- Clamps a small switch bracket to an aluminium rail, anywhere along a groove.
- Datum: the rail's flank, on which the bracket's back lies.
- Groove: 10 mm round, its centre 2.65 mm inside the flank, with rounded lips 9.0 mm apart. Its ends are open during assembly.
- Two M6 screws, 20 mm apart along the groove, reach 6 mm past the flank.
- The screws must pull the nut against the lips, not against the bracket.
- Load: screw tension only.
- 2,000 a year.

A round groove suits a round nut, so this one starts as free-cutting steel bar turned to 9.8 mm. It slides along the 10 mm groove but cannot pass lips 9.0 mm apart.

Left fully round, it would stand out through the mouth and meet the bracket first. A flat is therefore milled 1.8 mm from its centre. When the screws draw the nut out against the lips, the flat still lies 0.6 mm inside the flank, and the clamping force goes into the rail.

Both M6 threads go right through. From the flat that is 6.7 mm of thread, and the screws fill 5.4 mm of it without touching the bottom of the groove. At 34 mm the nut extends 7 mm past each screw's centre. The ends have 0.5 mm chamfers, and the nut is zinc-plated.

CAD program (build123d, mm):

```python
"""Groove nut. Lies along Z in the rail's groove, its flat toward +X.

The origin is on the axis of the round, 2.4 mm inside the rail's flank once the screws are tight.
"""

from math import radians, tan
from build123d import *

PITCH = {3: 0.5, 4: 0.7, 5: 0.8, 6: 1, 8: 1.25}
DRILL_POINT = 140
HOLDER_SCREW_Y = 10
ROUND_NUT_D, ROUND_NUT_L, ROUND_NUT_FLAT = 9.8, 34, 1.8  # the flat stays clear of the bracket's back
SIDES = (1, -1)
HANGING = (Align.CENTER, Align.CENTER, Align.MAX)


def facing(origin, normal):
    """A place on a face, for holes that go in against its normal."""
    return Plane(origin, z_dir=normal).location


def point_length(d):
    return d / 2 / tan(radians(DRILL_POINT / 2))


def tap_drill(size):
    return round(size - PITCH[size] + 0.01, 1)


def flat_hole(d, depth):
    Cylinder(d / 2, depth, align=HANGING, mode=Mode.SUBTRACT)


def drilled_hole(d, depth):
    flat_hole(d, depth)
    with Locations((0, 0, -depth)):
        Cone(0, d / 2, point_length(d), align=HANGING, mode=Mode.SUBTRACT)


def tapped_hole(size, thread, drilled=None):
    flat_hole(size, thread)
    if drilled:
        drilled_hole(tap_drill(size), drilled)


with BuildPart() as part:
    Cylinder(ROUND_NUT_D / 2, ROUND_NUT_L)
    chamfer(part.edges().filter_by(GeomType.CIRCLE), 0.5)
    split(bisect_by=Plane.YZ.offset(ROUND_NUT_FLAT), keep=Keep.BOTTOM)
    with Locations(*[facing((ROUND_NUT_FLAT, 0, side * HOLDER_SCREW_Y), (1, 0, 0)) for side in SIDES]):
        tapped_hole(6, ROUND_NUT_D)

result = part.part
```
